The electronics bay of an outdoor vehicle is closed by a flat steel lid that lifts off for service. This part keeps rain out between the lid and the bay's rim. The bay drains and breathes elsewhere, so it need not be watertight.

Distances are from the bay's centre:
- The rim is flat from 221 to 240 mm at the two ends, and from 120 to 150 mm along the two sides.
- The closed gap between rim and lid is 5.4 mm.
- At (±122, ±122) mm, a 20 mm circle cut into the sides' inner edge clears a nut under the lid. The seal must stay off these four cut-outs.
- The rim is a welded part and not perfectly level.

One per vehicle, 100 a year.

A rim that isn't level needs a seal with travel, so I use soft closed-cell foam, 8 mm thick. In the 5.4 mm gap it is squeezed by 2.6 mm, about a third. That takes up waves in the sheet, and closed cells don't soak up water.

The seal is one frame cut from sheet. Strips would waste less foam but leave four corner joints to leak.

The frame measures 472 × 296 mm outside and is 12 mm wide. Its ends lie from 224 to 236 mm and its sides from 136 to 148 mm, all on the flat of the rim. The side strips pass the nuts' cut-outs, which reach out to 132 mm, with 4 mm to spare. The corners are rounded, 8 mm outside and 3 mm inside.

The model, in CadQuery:

```python
"""Lid seal. Closed-cell foam frame between the lid and the rim of the bay, drawn at its free thickness. It keeps rain out; the bay drains and breathes, and isn't watertight"""

import cadquery as cq

SHEET, BEND_R = 2, 3
LID_Y = 160
SEAL_T = 8
SEAL_W = 12
LID_PLAY = 3  # between the hull's side and the lid's folded-down edge: takes the welded hull's scatter, and lets the bay's air out
HULL_Y = LID_Y - SHEET - LID_PLAY
RIM_X = 240

length, width = 2 * (RIM_X - 4), 2 * (HULL_Y - BEND_R - SHEET - 2)
opening = (
    cq.Workplane("XY")
    .rect(length - 2 * SEAL_W, width - 2 * SEAL_W)
    .extrude(SEAL_T)
    .edges("|Z")
    .fillet(3)
)
seal = (
    cq.Workplane("XY")
    .rect(length, width)
    .extrude(SEAL_T)
    .edges("|Z")
    .fillet(8)
    .cut(opening)
)

result = seal
```
